- Backbone of a plotter's pen lift: holds the motor, the vertical guide and the stops.
- Datum: the plate's centreline at the height of the arm's axis, seen from the motor side; x right, y up.
- Support: four M3 screws at x = ±28, y = ±37.
- NEMA 17 motor at y = 52.5: 22 mm pilot, M3 on a 31 mm square.
- On the far side, a ball guide 9 mm wide, from y = -60 to 35, with M3 screws at y = 27.5, -12.5 and -52.5.
- Spring post: M3 at x = -18.5, y = -31.
- Slide's stop: a 4 mm screw through the plate at x = 16, to be stopped at y = 1 and y = -10.
- Cam's stop: a 3 mm pin on a 12.5 mm radius about the motor shaft, reaching 2.5 mm into the plate. It turns half a turn on the right, from 20° right of the top, and must be stopped at both ends with about 10 N.
- On the right: the carriage, at x = 34 when the head is fully back. Below: the bed at y = -97.
- 2,000 a year.

Both stops can be plain cut-outs, so they add no parts. The plate is 5 mm 6061-T6, laser cut, 66 mm wide and 140 mm high, from y = -66 to 74. That covers the guide and the motor, and leaves 31 mm above the bed.

For the slide, a slot 15 mm long and 5.5 mm wide lets the 4 mm screw travel 11 mm. For the cam, a half-round gate of 14.5 mm radius widens the 22.5 mm pilot hole on one side. Its two ends stand half a pin's width back from the centre line, so they stop the pin exactly half a turn apart.

The support and motor holes are drilled to 3.4 mm. The guide and the spring post get M3 threads in the plate, which is thick enough for ten turns. It is anodised black.

The model, in CadQuery:

```python
"""Lift plate."""

import math

import cadquery as cq


def grid(xs, ys):
    return [(x, y) for y in ys for x in xs]


def both(size, middle=0):
    return middle - size, middle + size


def shifted(points, dx=0, dy=0):
    return [(x + dx, y + dy) for x, y in points]


CLEAR = {3: 3.4, 4: 4.5, 5: 5.5}  # ISO 273 clearance holes
PLATE, PLATE_R, EDGE = 5, 2, 0.5
MOTOR_PITCH = 31
PILOT_D = 22
MOTOR_HOLES = grid(both(MOTOR_PITCH / 2), both(MOTOR_PITCH / 2))
HEAD_SCREWS = grid(both(28), both(37))
LIFT_PLATE_W, LIFT_PLATE_LOW, LIFT_PLATE_TOP, LIFT_MOTOR = 66, -66, 74, 52.5
GUIDE_PITCH = 20
GUIDE_AT = -12.5
GUIDE_SCREWS = grid([0], (GUIDE_AT, *both(2 * GUIDE_PITCH, GUIDE_AT)))
OVERRUN = 1
THROW = 5
POST_AT = 18.5
SPRING_LOW = -31
STOP_AT, STOP_D, STOP_SLOT = 16, 4, 5.5
LOWER_POST = [(-POST_AT, SPRING_LOW)]
HOME_D = 3
HOME_R = 12.5
HOME_ANGLE = 20

gate_r = HOME_R + HOME_D / 2 + EDGE
gate_y = math.sqrt(gate_r**2 - (HOME_D / 2) ** 2)

plate = (
    cq.Workplane("XY", origin=(0, (LIFT_PLATE_LOW + LIFT_PLATE_TOP) / 2, 0))
    .box(LIFT_PLATE_W, LIFT_PLATE_TOP - LIFT_PLATE_LOW, PLATE, centered=(True, True, False))
    .edges("|Z")
    .fillet(PLATE_R)
    .faces(">Z")
    .workplane(origin=(0, 0, 0))
    .tag("top")
)

result = (
    plate.center(STOP_AT, OVERRUN / 2 - THROW)
    .slot2D(2 * THROW + OVERRUN + STOP_D, STOP_SLOT, 90)  # bounds the slide
    .cutThruAll()
    .workplaneFromTagged("top")
    .center(0, LIFT_MOTOR)
    .transformed(rotate=(0, 0, -HOME_ANGLE))
    .moveTo(-HOME_D / 2, -gate_y)
    .threePointArc((gate_r, 0), (-HOME_D / 2, gate_y))
    .close()
    .cutThruAll()
    .workplaneFromTagged("top")
    .pushPoints(HEAD_SCREWS + shifted(MOTOR_HOLES, dy=LIFT_MOTOR))
    .hole(CLEAR[3])
    .workplaneFromTagged("top")
    .pushPoints([(0, LIFT_MOTOR)])
    .hole(PILOT_D + 0.5)
    .workplaneFromTagged("top")
    .pushPoints(GUIDE_SCREWS + LOWER_POST)
    .hole(3)
)
```
